A magnetic encoder ring in a robot's wrist joint must sit at an exact height, because its reading head works across an air gap of 0.4 mm, and this part sets that height. It goes over an aluminium tube 14.98 mm across with a 1 mm wall, on a ball bearing whose inner ring is 20 mm across, and the encoder ring, of 15.02 mm bore and 9 g, rests on it with its underside 7.7 mm above the bearing's face. Tube, inner ring and encoder ring turn together at up to 180° a second while the bearing's outer ring spins at 3,000 rpm, and 600 are needed a year.

The tube's wall is too thin to turn a step on it, so a separate spacer carries the ring. Its length is what counts: 7.7 mm with both ends square, as any error goes straight into the 0.4 mm air gap.

It is turned from 6061, like the tube it is bonded to, so both grow alike with heat. Turning both faces in one set-up keeps them parallel. A printed or moulded spacer would be less sure in length.

The bore is 15.04 mm, which leaves 0.03 mm a side for adhesive. The outside is 19 mm, 0.5 mm inside the edge of the bearing's inner ring, so the sleeve can't touch the fast outer ring or the shield. That still gives a flat about 1.4 mm wide for the encoder ring.

Edges are broken by 0.3 mm, so no burr lifts the ring.

The part in FreeCAD (millimetres):

```python
"""Wrist ring sleeve."""

import FreeCAD as App
import Part
from FreeCAD import Vector

CLUTCH_WASHER_T = 0.8
LINING_T = 0.5
STAR_T = 1.5
ENCODER_H = 2
STAR_LIFT = CLUTCH_WASHER_T + LINING_T
WAVE_FITTED = 1.8
CIRCLIP_T = 0.8

low = 57
gear_depth, gear_out_z = 28.5, 20
motor_stack, motor_winding = 10, 5
steady_bore, steady_width = 15, 9
carrier_t = 5

seat = gear_out_z - low
gear_top = seat + gear_depth
stack = gear_top + 1 + motor_winding
stack_top = stack + motor_stack
shelf = stack_top + motor_winding + 1.5  # seat of the bearing carrier
deck = shelf + carrier_t
circlip = deck + 2 * STAR_LIFT + STAR_T + WAVE_FITTED  # its underside, with the ring pushed against the groove's upper flank
hub_top = circlip + CIRCLIP_T + ENCODER_H
steady_z = deck - 1 - steady_width


def broken(profile):
    """A half section (radius, z); a third number chamfers that corner."""
    out = []
    for before, p, after in zip(profile[-1:] + profile, profile, profile[1:] + profile[:1]):
        corner = Vector(p[0], 0, p[1])
        if len(p) > 2:
            for q in (before, after):
                out.append(corner + (Vector(q[0], 0, q[1]) - corner).normalize() * p[2])
        else:
            out.append(corner)
    return out


def turn(profile):
    """Revolves a half section about the z axis."""
    points = broken(profile)
    half = Part.Face(Part.makePolygon(points + points[:1]))
    return half.revolve(Vector(0, 0, 0), Vector(0, 0, 1), 360)


def ring(inner, outer, z0, z1, edge=0):
    corners = [(inner, z0), (outer, z0), (outer, z1), (inner, z1)]
    return [(*c, edge) if edge and c[0] else c for c in corners]


def ring_sleeve_section():
    """The wrist's tube is too thin for a step: this sleeve stands on the steady bearing's inner ring and sets the encoder ring's 0.4 air gap.
    z counts from the axis of the joint's branch, so the bearing's face lies at z = 18"""
    return ring(steady_bore / 2 + 0.02, steady_bore / 2 + 2, steady_z + steady_width, hub_top - ENCODER_H, 0.3)


sleeve = turn(ring_sleeve_section())

result = sleeve
Part.show(result)
```
